Two 7 mm cables run through the middle of a hollow reducer into a tubular shaft. They need a sleeve that turns with the shaft and keeps them off the reducer's spinning input.

The datum is the shaft's flange face, toward the reducer.
- In the shaft: a 42 mm bore, 21 mm deep to a shoulder, then 40 mm. A neighbour's spigot fills the first 4 mm; it has a 36 mm bore and turns with the shaft.
- Behind the face: a spinning tube of 29 mm bore, from 11 to 78.5 mm. Screw heads on its end reach 81.5 mm. It turns at up to 5,500 rpm.
- Connectors of 16 × 12 mm are pulled through on assembly.
- The cables twist by 200 degrees each way and must not chafe.
- No outside load. Make 400 a year.

Cables rub here for years, so the surface should be smooth and slippery. Acetal is both, and it turns well from bar; 400 a year is few for a mould.

The sleeve is 27 mm outside, which leaves 1 mm all round to the spinning tube. Its 23 mm bore passes the connectors, whose diagonal is 20 mm. That leaves a 2 mm wall.

It reaches 84 mm behind the flange face, 2.5 mm past the last screw heads, so a cable that leaves it sideways does not meet them at once.

The head is 42.08 mm across and 16 mm long. It is pressed into the 42 mm bore against the shoulder, and that fit holds the sleeve. On this diameter acetal shrinks about 0.004 mm a degree more than the steel shaft, so the fit's 0.08 mm is gone some 20 degrees below the temperature at assembly. The last 2 mm taper to 41.4 mm to start the press. Its rear face stays 1 mm clear of the neighbour's spigot, whose rim keeps the head in if the fit lets go.

Both mouths of the bore are rounded to a 1.5 mm radius. The cables bend and twist over them, and square edges would chafe them. The radius leaves 0.5 mm of flat on the thin rear end.

The model, in FreeCAD:

```python
"""Cable liner. It lies along y: the shaft's flange face is at y = -11, and the reducer is toward -y."""

import FreeCAD as App
import Part
from FreeCAD import Vector

STRAIN_WAVE_HOLLOW_FT = 9  # flange thickness
STRAIN_WAVE_HOLLOW_OUTZ = 21  # output face above the seat

ROLL_SEAT_Y = -35
ROLL_HUB_T = 12
ROLL_HUB_PILOT = 4
ROLL_HUB_Y = ROLL_SEAT_Y - STRAIN_WAVE_HOLLOW_FT + STRAIN_WAVE_HOLLOW_OUTZ
SHAFT_Y0 = ROLL_HUB_Y + ROLL_HUB_T
LINER_D, LINER_BORE, LINER_SEAT, LINER_Y0 = 27, 23, 42, -95
LINER_HEAD = SHAFT_Y0 + ROLL_HUB_PILOT + 1
LINER_Y1 = LINER_HEAD + 16
LINER_MOUTH = 1.5  # radius on both mouths of the bore, where the cables bend and twist


def turned(profile):
    """Revolves the corners (radius, height) about the y axis."""
    points = [Vector(r, y, 0) for r, y in profile]
    face = Part.Face(Part.makePolygon(points + points[:1]))
    return face.revolve(Vector(0, 0, 0), Vector(0, 1, 0), 360)


LINER_PROFILE = [
    (LINER_BORE / 2, LINER_Y0),
    (LINER_D / 2, LINER_Y0),
    (LINER_D / 2, LINER_HEAD),
    (LINER_SEAT / 2 + 0.04, LINER_HEAD),
    (LINER_SEAT / 2 + 0.04, LINER_Y1 - 2),
    (LINER_SEAT / 2 - 0.3, LINER_Y1),
    (LINER_BORE / 2, LINER_Y1),
]


def make_cable_liner():
    liner = turned(LINER_PROFILE)
    mouths = [e for e in liner.Edges
              if isinstance(e.Curve, Part.Circle) and abs(e.Curve.Radius - LINER_BORE / 2) < 1e-6]
    return liner.makeFillet(LINER_MOUTH, mouths)


result = make_cable_liner()
Part.show(result)
```
